This cover encloses a window regulator's cable drum on a steel plate. Datum: drum axis and plate face, seen from the cabin, in mm.

- Drum: 41.6 across, 0.25 to 18.25 from the plate, with a 7.6 stub to carry.
- Two 1.5 cables leave at radius 21, on the drum's right, heading 58.5° and -98°, 8.9 and 9.7 up. A slack cable must stay in its groove.
- On each cable slides an endpiece with a stem 6 × 4.6. Its 9.2 shoulder lands on the cover 41 and 48 past the tangent point, with 380 N. Its barbs, 0.7 proud, normally sit 20.5 inside that face and must catch after 12 of outward travel. A spring 11.4 across stands on the same face, round the endpiece.
- Plate: 1.9 thick, with the motor 2 behind it; free 5.2 holes at (-3, 28), (-5, -30), (41.5, 11); a bush 14 across at (31.5, -25), 7.5 high with its screw.
- Door panel: 26 from the plate.

-30 to 80 °C; 30,000 a year.

Constant thrust in a hot door asks for a plastic that creeps little: nylon with 30% glass. The cup is 28 mm in radius with 2.5 mm walls, and 21 mm high, which leaves 5 mm to the panel. An 8 mm hole carries the stub.

Seven ribs inside stand 1.3 to 1.5 mm from the drum's rim, to keep a slack cable in. Play can open the far side further, so they work on the side toward which the drum is pulled.

Each outlet has a window from 4 to 8.5 mm behind its face. Its floor carries the stem, and its inner edge catches the barbs. The mould's halves meet in these windows, so the outlets need no slides.

Three 5 mm pegs pass through the plate and are heat staked. The 380 N thrust and its twist about the pegs put about 165 N on the worst, 8 MPa. An arch clears the bush.

CAD program (build123d, mm):

```python
"""Housing."""

from math import cos, radians, sin, tan
from build123d import *

DRAFT = 0.6
SLOPE = tan(radians(DRAFT))
WALL, BLEND = 2.5, 0.7
PLAY = 0.2
SHEET = 1.9  # thickness of the steel plate
CABLE_D = 1.5
CABLE_SLOT = 1.8
DRUM_R = 21
DRUM_W = 18
DRUM_FLOAT = 0.25
STUB_HOLE = 8
DRUM_MID = DRUM_FLOAT + DRUM_W / 2
BUSHES = [(1, 50.5), (-8, -42), (31.5, -25)]
FIXING_D = 14
BUSH_H, SCREW_ROOM = 5.5, 2  # the motor's screws engage 6.4, and may pass the bush
CUP_R, CUP_H, CUP_ROUND = 28, DRUM_W + 2 * DRUM_FLOAT + WALL, 2
OUTLETS = [(58.5, -1, 41), (-98, 1, 48)]  # upper and lower: heading, side of the drum, tangent point to mouth
OUTLET_W, OUTLET_L = 13.5, 11.5
WINDOW = (4, 8.5)  # its ends, from the mouth; it is as wide as the cradle that it forms
OUTLET_SHIFT = 0.4  # from the drum's middle, to where the cable's fleet angle is the same at both ends of the stroke
WING_EDGE = (33.5, -14.5, 20)
FOOT_T = 2.5
FEET = [[(-6, 22), (-6, 31.5, 1), (14, 29, 15), (20, 16)], [(-24, -10), (-24, -20, 4), (-10, -35, 20), (12, -35), (12, -20)],
        [(39, 18), (44, 18.5, 1), (46, 10, 4), (32.5, -14)], [(21, -28), (29.5, -28), (21, -49, 1), (18, -48)]]
RIBS, RIB_W, RIB_GAP = range(45, 290, 40), 1.6, 0.35  # keep the cable in its groove
PEGS, PEG_D, PEG_SET = [(-3, 28), (-5, -30), (41.5, 11)], 5, (8, 1.2)  # heat staked
FORK_W = 6
FORK_H = 4.6
FORK_BARB = (0.7, 3)
DOWN = (Align.CENTER, Align.CENTER, Align.MAX)
CUT = Mode.SUBTRACT


def turned(angle, corners, side=1):
    """Corners of a frame that is turned about the origin, and mirrored if side is -1."""
    c, s = cos(radians(angle)), sin(radians(angle))
    return [(x * c - side * y * s, x * s + side * y * c, *r) for x, y, *r in corners]


def outline(corners):
    with BuildSketch() as sketch:
        Polygon(*[c[:2] for c in corners], align=None)
        for x, y, *radius in corners:
            if radius:
                fillet(sketch.vertices().sort_by_distance((x, y, 0))[0], *radius)
    return sketch.sketch


def prism(corners, z, height, taper=0, blend=0):
    """An outline at z, extruded up or down; with taper it narrows as it goes, and blend rounds its far end."""
    with BuildPart() as part:
        with BuildSketch(Plane.XY.offset(z)):
            add(outline(corners))
        extrude(amount=height)
        if taper:
            draft(part.faces().filter_by(Axis.Z, reverse=True), Plane((0, 0, z), z_dir=(0, 0, height)), taper)
        if blend:
            fillet(part.faces().sort_by(Axis.Z)[-1 if height > 0 else 0].edges(), blend)
    return part.part


def box(x0, x1, y0, y1, *radius):
    return [(x0, y0, *radius), (x1, y0, *radius), (x1, y1, *radius), (x0, y1, *radius)]


def pegs(places, d, head, staked):
    """Pegs through the sheet under z = 0: with their staked heads, or straight as moulded."""
    across, high = head if staked else (d, head[1] * (head[0] / d) ** 2)
    with BuildPart() as part, Locations(*places):
        Cylinder(d / 2, SHEET, align=DOWN)
        with Locations((0, 0, -SHEET)):
            Cylinder(across / 2, high, align=DOWN)
    return part.part


def outlet_z(side):
    return DRUM_MID + side * OUTLET_SHIFT


def wing(inset, start, end):
    """The housing's outline round both outlets, drawn in by inset; each is straight from start to end, measured back from its mouth."""
    near, far = DRUM_R - OUTLET_W / 2 + inset, DRUM_R + OUTLET_W / 2 - inset
    upper, lower = (turned(heading, [(DRUM_R / 2, near), (reach - start, near), (reach - start, far), (reach - end, far, 3)], side) for heading, side, reach in OUTLETS)
    x, y, radius = WING_EDGE
    return [*upper, (x - inset, y, radius), *lower[::-1]]


def channel(outlet, start, end, width, z0, z1):
    """A drafted channel along an outlet, from z0 to its floor at z1."""
    heading, side, reach = outlet
    half = width / 2 + abs(z1 - z0) * SLOPE
    return Rot(0, 0, heading) * prism(box(reach - end, reach - start, side * DRUM_R - half, side * DRUM_R + half), z0, z1 - z0, DRAFT)


def housing_room():
    """Room for drum and cables, and an arch over one motor bush. Each fork runs under two arches; the inner one is wider, for its barbs."""
    with BuildPart() as room:
        with BuildSketch():
            Circle(CUP_R - WALL)
            add(outline(wing(WALL, OUTLET_L, OUTLET_L + 1)))
        extrude(amount=CUP_H - WALL)
        draft(room.faces().filter_by(Axis.Z, reverse=True), Plane.XY, DRAFT)
        fillet(room.edges().group_by(Axis.Z)[-1], BLEND)
        for outlet in OUTLETS:
            axis, half, wide = outlet_z(outlet[1]), FORK_H / 2, FORK_W + 2 * PLAY
            for start, end in ((-1, WINDOW[0] + 0.4), (WINDOW[1] - 0.4, OUTLET_L + 1)):
                add(channel(outlet, start, end, wide, 0, axis + half + 2 * PLAY))
            add(channel(outlet, WINDOW[1] - axis * SLOPE, OUTLET_L + 1, wide + 2 * FORK_BARB[0], 0, axis + half + 2 * PLAY))
            add(channel(outlet, 0, OUTLET_L, wide - 0.5, 0, axis - half - WALL))
            add(channel(outlet, 0, OUTLET_L, CABLE_SLOT, 0, axis - 1))
        with BuildSketch(), Locations(BUSHES[-1]):
            Circle(FIXING_D / 2 + 0.5)
        extrude(amount=BUSH_H + SCREW_ROOM, taper=DRAFT)
    return room.part


staked = True

with BuildPart() as housing:
    with BuildSketch():
        Circle(CUP_R)
        add(outline(wing(0, -0.05, OUTLET_L)))
    extrude(amount=CUP_H)
    draft(housing.faces().filter_by(Axis.Z, reverse=True), Plane.XY, DRAFT)
    fillet(housing.edges().group_by(Axis.Z)[-1], CUP_ROUND)
    for foot in FEET:
        add(prism(foot, 0, FOOT_T))
    add(housing_room(), mode=CUT)
    for angle in RIBS:
        add(prism(turned(angle, box(DRUM_R + CABLE_D / 2 + RIB_GAP, CUP_R - 1.5, -RIB_W / 2, RIB_W / 2)), CUP_H - WALL, WALL - CUP_H, DRAFT))
    Hole(STUB_HOLE / 2)
    # The floor of each window is the cradle that carries the fork from below
    for outlet in OUTLETS:
        add(channel(outlet, *WINDOW, FORK_W + 2 * PLAY, CUP_H, outlet_z(outlet[1]) - FORK_H / 2), mode=CUT)
    add(pegs(PEGS, PEG_D, PEG_SET, staked))

result = housing.part
```
